A low floor robot has a lid over its dust bin. Datum: the robot's centre, y forward, z up from the floor.
- Deck at z 48.5; finished top at 51.5. Free radius 146.
- A fixed panel lies ahead, edge at y 75.9. At the hinges its edge is cut back to y 76.3, with its top corner at z 51.3. From there to y 83.7 its underside is at z 48.55, and stops the open lid.
- A button ring, 50 across, stands at (0, 85).
- Hinge cradles at x ±69.5, y 86, z 46.8: 5.2 wide, 28.6 long, closed above by the panel. Deck slots there are 22.8 wide, from y 71.2 to 89.9, free down to z 32.1.
- The lid opens past upright.
- Below lie the bin's cover at z 48.3, which must not lift, and a fan dome 46 across at (0, −66), top at z 49.3.
- A magnet, 8 × 2, lies in the deck at (0, −130), face at z 47.2, in an 11.6 recess.
- Fingers reach in at the rear through a notch 41 wide.
- 50 N hand load; 200,000 a year.

The hinge line lies under the fixed panel, so the lid needs arms that go down and round the panel's edge. I make them swan necks, 22 wide and 3.4 thick, curved about the pivot. The panel's corner is 10.7 mm from the pivot, and the neck's inner radius of 10.9 passes it. Journals 5 across stick out 3 mm on each side into the cradles.

Everything is one ABS injection moulding. The necks' sides have 3° of draft, because the mould's halves shut along them.

The plate is 2 mm thick with its underside at z 49.5, just over the fan dome. Ribs that keep clear of the dome reach down to 48.6, so a leaning hand bends the lid only 0.1 mm before they rest on the deck, or 0.3 where they lie over the bin's cover. Two small pads stop 0.1 above the bin's cover. A boss holds the second magnet 0.3 from the first. Over the finger notch the skirt is cut away.

CAD program (FreeCAD, mm):

```python
"""Lid."""

import math
import FreeCAD as App
import Part
from FreeCAD import Vector

SIDES = (1, -1)  # right, left
FAR = 220  # beyond every piece
DRAFT = 1
SHUT_DRAFT = 3
THIN = 1.6
DECK_Z = 48.5
TOP_Z = 51.5
NOTCH_W = 41
GRIP_R = 137.5
DISC_R, SEAM_Y, SEAM_GAP = 143.5, 75.5, 0.8
PLATE_Z = TOP_Z - 2
BUTTON_AT = (0, 85)
BEZEL_R = 25
HINGE_X, HINGE_W = 69.5, 22
HINGE_Y = 86
HINGE_Z = 46.8
PIVOT_D = 5
PIVOT_L = 3
NECK_T = 3.4
ARM_BACK = 0.9
NECK_R = HINGE_Y - SEAM_Y + SEAM_GAP / 2
HINGES = [(s * HINGE_X, HINGE_Y) for s in SIDES]
CATCH_AT, CATCH_Z, CATCH_MAGNET = (0, -130), 47.5, (8, 2)
MOUTH_Y = 44.5
BIN_TOP_Z = 46.8
BIN_WALL = 1.5


def tan(angle):
    return math.tan(math.radians(angle))


def slab(x0, x1, y0, y1, z0, z1):
    return Part.makeBox(x1 - x0, y1 - y0, z1 - z0, Vector(x0, y0, z0))


def blocks(spots, w, h, z0, z1):
    return [slab(x - w / 2, x + w / 2, y - h / 2, y + h / 2, z0, z1) for x, y in spots]


def disc(d, at, z0, z1):
    return Part.makeCylinder(d / 2, z1 - z0, Vector(at[0], at[1], z0))


def across(corners, x0, x1):
    """A polygon of (y, z) corners drawn along x."""
    points = [Vector(x0, y, z) for y, z in corners]
    return Part.Face(Part.makePolygon(points + points[:1])).extrude(Vector(x1 - x0, 0, 0))


def rod(r, x0, x1):
    """A cylinder along the hinge axis."""
    return Part.makeCylinder(r, x1 - x0, Vector(x0, HINGE_Y, HINGE_Z), Vector(1, 0, 0))


def top_plate(y1):
    """The top disc up to y1, with a skirt along its arc, cut out round the bezel."""
    plate = disc(2 * DISC_R, (0, 0), DECK_Z, TOP_Z)
    rim = [e for e in plate.Edges if abs(e.CenterOfMass.z - TOP_Z) < 1e-4]
    plate = plate.makeFillet(0.8, rim)
    plate = plate.cut(disc(2 * (DISC_R - THIN), (0, 0), DECK_Z, PLATE_Z))
    # Turn the seam of the round faces to the back, where it is cut away
    plate = plate.rotated(Vector(0, 0, 0), Vector(0, 0, 1), 90)
    plate = plate.cut(slab(-FAR, FAR, y1, FAR, DECK_Z - 1, TOP_Z + 1))
    return plate.cut(disc(2 * BEZEL_R + 1.2, BUTTON_AT, DECK_Z - 1, TOP_Z + 1))


def neck_blank(x):
    """The drafted width of a swan-neck hinge."""
    low = HINGE_Z - NECK_R - 4
    w0 = HINGE_W / 2
    w1 = w0 - (PLATE_Z - low) * tan(SHUT_DRAFT)
    y = HINGE_Y - 20
    points = [Vector(x - w0, y, PLATE_Z), Vector(x + w0, y, PLATE_Z), Vector(x + w1, y, low), Vector(x - w1, y, low)]
    return Part.Face(Part.makePolygon(points + points[:1])).extrude(Vector(0, 24, 0))


outer, lean = NECK_R + NECK_T, 20 * tan(DRAFT)
back = HINGE_Y - ARM_BACK
arm_end = back + NECK_T - 0.001  # just inside the pivot's surface


def neck(x):
    """A swan neck, from the plate round to the pivot."""
    x0, x1 = x - HINGE_W, x + HINGE_W
    bowl = rod(outer, x0, x1).common(
        across([(0, 0), (arm_end - lean, HINGE_Z - 20), (arm_end, HINGE_Z), (0, HINGE_Z)], x0, x1))
    hollow = rod(NECK_R, x0, x1).common(
        across([(0, 0), (back - lean, HINGE_Z - 20), (back, HINGE_Z), (0, HINGE_Z)], x0, x1))
    stem = slab(x0, x1, HINGE_Y - outer, HINGE_Y - NECK_R, HINGE_Z, PLATE_Z)
    return bowl.cut(hollow).fuse(stem).removeSplitter().common(neck_blank(x))


def pivot(x):
    """The pivot pins, joined by the rounded end of the neck."""
    pin = rod(PIVOT_D / 2, x - HINGE_W / 2 - PIVOT_L, x + HINGE_W / 2 + PIVOT_L)
    gap = across(
        [(back - 10, HINGE_Z - 20), (back - lean, HINGE_Z - 20), (back, HINGE_Z), (back, HINGE_Z + 5), (back - 10, HINGE_Z + 5)],
        x - HINGE_W / 2 + 0.4, x + HINGE_W / 2 - 0.4)
    return pin.cut(gap)


doubler = [(SEAM_Y - 25, PLATE_Z), (SEAM_Y - 6, DECK_Z + 0.1), (SEAM_Y - 1, DECK_Z + 0.1), (SEAM_Y - 1, PLATE_Z)]

lid = top_plate(SEAM_Y - SEAM_GAP / 2)
lid = lid.cut(slab(-NOTCH_W / 2, NOTCH_W / 2, -FAR, -GRIP_R, DECK_Z, PLATE_Z))
pieces = blocks([(x, -30) for x in (-90, -30, 30, 90)], 1.2, 150, DECK_Z + 0.1, PLATE_Z)
pieces += blocks([(0, y) for y in (-105, -35, 45)], 181.2, 1.2, DECK_Z + 0.1, PLATE_Z)
# Two pads keep the bin's cover from lifting more than 0.1
pieces += blocks([(s * 15, MOUTH_Y - 5) for s in SIDES], 1.2, 6, BIN_TOP_Z + BIN_WALL + 0.1, PLATE_Z)
catch = disc(CATCH_MAGNET[0] + 2.8, CATCH_AT, CATCH_Z, PLATE_Z)
pieces.append(catch.cut(disc(CATCH_MAGNET[0] + 0.1, CATCH_AT, CATCH_Z, PLATE_Z)))
for x, _ in HINGES:
    pieces.append(neck(x).fuse(pivot(x)).removeSplitter())
    pieces.append(across(doubler, x - 20, x + 20))

result = lid.multiFuse(pieces).removeSplitter()
Part.show(result)
```
